Datum: the screw in the transformer's earthed foot, x to the right, y to the rear, z 0 at the supports; mm.

- Joins the transformer's core, the mechanism's frame and the hatch of a mains receipt printer to the cord's earth wire.
- M3 connections from above: transformer foot at (0, 0), cord eyelet at (1, 27), contact spring to the mechanism's frame at (0, 48.5).
- From below, an M3 screw at (−4, 37) pulls up a steel hatch whose top lies at z −10. That joint must be metal on metal.
- A plastic post at (0, 11) supports it, bored for a 2.9 tapping screw.
- A plastic rib along x 0, from y −14 to +14, also supports it; round the foot's screw the rib has a gap 6.5 wide and 4 deep.
- Free room: x −10 to +11, y up to +55.
- It must carry fault current at least as well as the cord's copper core, 0.8 mm².
- 30,000 a year.

Four connections have to be joined with no loose wires, so one flat strip does it: 15 × 60.3 mm of galvanised steel, 2 mm thick, pierced and blanked.

The narrowest section is beside the hatch hole: (15 − 4.2) × 2 = 21.6 mm². Steel conducts about an eighth as well as copper, so this equals 2.7 mm² of copper, over three times the cord's core.

The three M3 connections are tapped in the plate itself, which saves loose nuts. Each hole has a collar drawn 1 mm downwards, giving 3 mm of thread, six turns, where the bare sheet would give four. The upper face stays flat for the eyelet, foot and spring.

The 4.2 mm hole takes a pressed-in threaded spacer that reaches down to the hatch. A plain 3.4 mm hole takes the screw into the plastic post.

CAD program (CadQuery, mm):

```python
"""Earth plate. The brief's datum lies at (36, 112, 0) here."""

import cadquery as cq

HATCH_SCREWS = [(32, 18), (32, 149)]
EARTH_T = 2
EARTH_COLLAR = 1
STANDOFF_D = 4.2
TRANSFORMER = (71, 112)
TRANSFORMER_FEET = 35
EARTH_STUD, EARTH_SPRING, EARTH_MOUNT = (37, 139), (36, 160.5), (36, 123)
EARTHED_FOOT = TRANSFORMER[0] - TRANSFORMER_FEET, TRANSFORMER[1]


front, tapped = EARTHED_FOOT[1] - 6, [EARTH_STUD, EARTH_SPRING, EARTHED_FOOT]

mount_hole = cq.Workplane("XY").pushPoints([EARTH_MOUNT]).circle(3.4 / 2).extrude(EARTH_T)
screw_hole = cq.Workplane("XY").pushPoints(HATCH_SCREWS[1:]).circle(STANDOFF_D / 2).extrude(EARTH_T)
collars = cq.Workplane("XY").pushPoints(tapped).circle((3 + EARTH_T) / 2).extrude(-EARTH_COLLAR)
threads = (
    cq.Workplane("XY", origin=(0, 0, -EARTH_COLLAR))
    .pushPoints(tapped)
    .circle(3 / 2)  # M3
    .extrude(EARTH_COLLAR + EARTH_T)
)

earth = (
    cq.Workplane("XY", origin=(27, front, 0))
    .box(42 - 27, 166.3 - front, EARTH_T, centered=False)
    .edges("|Z")
    .fillet(2)
    .cut(mount_hole)
    .cut(screw_hole)
    .union(collars)
    .cut(threads)
)

result = earth
```
